This part links the two planetary stages of a small gearmotor: it carries the first stage's planets and drives the second stage's.

Datum: the rear face of the output carrier, on the gearbox axis, positive toward the DC motor.
- Output carrier: zinc, with a central bore from 0 inward, 3.4 wide at its mouth and 3.2 at 2.3 deep.
- Second-stage planets: three, of nylon (PA6), 11 teeth, module 0.5, 25°, on a 5.25 radius, from 0.1 to 2.6.
- First-stage planets: the same gears, with 2.4 bores, from 4.3 to 6.8.
- Motor shaft: 2.0 in diameter, with a D-cut that leaves 1.6 and runs out to its tip at 2.9. It turns 4.2 times as fast as this part.
- A fixed ring gear surrounds everything, with its tooth tips on a 15.2 circle and an end wall at 7.0.

It turns at up to about 1,900 rpm and passes 32 mN m at stall. Grease for life, 300,000 a year.

Made as one piece, the gear can't slip on its carrier, and the loads allow plastic. At stall each of three studs takes 32 / (3 x 5.25) = 2 N, and each mesh of the sun 32 / (3 x 2.5) = 4.3 N. Acetal carries that and slides well against planets, zinc and steel.

A 5.25 orbit at module 0.5 means 21 teeth between sun and planet, so the 11-tooth planets ask for a 10-tooth sun. It is 2.6 long, so it spans the second stage's planets. Behind it comes a disc of 14 diameter and 1.5 thickness, which passes inside the ring's teeth. Three studs, 2.2 in diameter and 2.5 long, carry the first stage's planets with 0.2 play.

The part is guided at both ends, so that it doesn't hang on its gears alone. A 3 mm pilot, 2.4 long, runs in the output carrier's bore. A 2.2 hole in the disc runs on the tip of the motor shaft. The hole stops at the sun, which stays solid down to its small teeth.

The part in CadQuery (millimetres):

```python
"""Sun carrier. Z = 0 is the sun's front face, 0.1 from the brief's datum toward the DC motor; Z runs toward the motor."""

import math
import cadquery as cq

PLAY = 0.1  # the sun is this much longer than the planets, so that the disc clears them
GEAR_BACKLASH = 0.08
SUN_TEETH = 10
PLANET_TEETH = 11
FINE_MODULE = 0.5
FINE_ANGLE = 25
FINE_TIP = 0.95
FINE_ROOT = 1.2
FINE_BACKLASH = 0.04
ORBIT = FINE_MODULE * (SUN_TEETH + PLANET_TEETH) / 2
RUN = 0.2  # play on the diameter of a moulded bearing
CARRIER_D = 14
CARRIER_H = 1.5
FACE_W = 2.5
PILOT_D = 3
PILOT_L = 2.4
STUD_D = 2.2
SPINDLE_D = 2


def polar(radius, degrees):
    return radius * math.cos(math.radians(degrees)), radius * math.sin(math.radians(degrees))


def tooth_angle(radius, teeth, module, angle, shift, backlash):
    """Half the angle that an involute tooth takes up at that radius."""
    pitch, alpha = module * teeth / 2, math.radians(angle)
    roll = math.acos(min(1, pitch * math.cos(alpha) / radius))
    return math.degrees((math.pi / 2 + 2 * shift * math.tan(alpha)) / teeth - backlash / (2 * pitch) + math.tan(alpha) - alpha - math.tan(roll) + roll)


def toothed(teeth, module, angle=20, shift=0.0, tip=1.0, root=1.25, backlash=GEAR_BACKLASH):
    """A spur gear's outline with a tooth on X."""
    pitch = module * teeth / 2
    low, high = pitch + (shift - root) * module, pitch + (shift + tip) * module
    start = max(low, pitch * math.cos(math.radians(angle)))
    flank = [(r, tooth_angle(r, teeth, module, angle, shift, backlash)) for r in (start, 0.6 * start + 0.4 * high, high)]
    (_, foot), (middle, waist), (_, crest) = flank
    step = 360 / teeth
    outline = cq.Workplane("XY").moveTo(*polar(low, -foot))
    for k in range(teeth):
        mid = k * step
        if start > low:
            outline = outline.lineTo(*polar(start, mid - foot))
        outline = (
            outline.threePointArc(polar(middle, mid - waist), polar(high, mid - crest))
            .threePointArc(polar(high, mid), polar(high, mid + crest))
            .threePointArc(polar(middle, mid + waist), polar(start, mid + foot))
        )
        if start > low:
            outline = outline.lineTo(*polar(low, mid + foot))
        outline = outline.threePointArc(polar(low, mid + step / 2), polar(low, mid + step - foot))
    return outline.close()


def fine(teeth):
    return toothed(teeth, FINE_MODULE, FINE_ANGLE, 0, FINE_TIP, FINE_ROOT, FINE_BACKLASH)


plate = FACE_W + PLAY
sun = fine(SUN_TEETH).extrude(plate)
pilot = cq.Workplane("XY").circle(PILOT_D / 2).extrude(-PILOT_L)
carrier = (
    cq.Workplane("XY")
    .workplane(offset=plate)
    .circle(CARRIER_D / 2)
    .circle((SPINDLE_D + RUN) / 2)
    .extrude(CARRIER_H)
)
studs = (
    cq.Workplane("XY")
    .workplane(offset=plate + CARRIER_H)
    .polarArray(ORBIT, 0, 360, 3)
    .circle(STUD_D / 2)
    .extrude(FACE_W)
)

result = sun.union(pilot).union(carrier).union(studs)
```
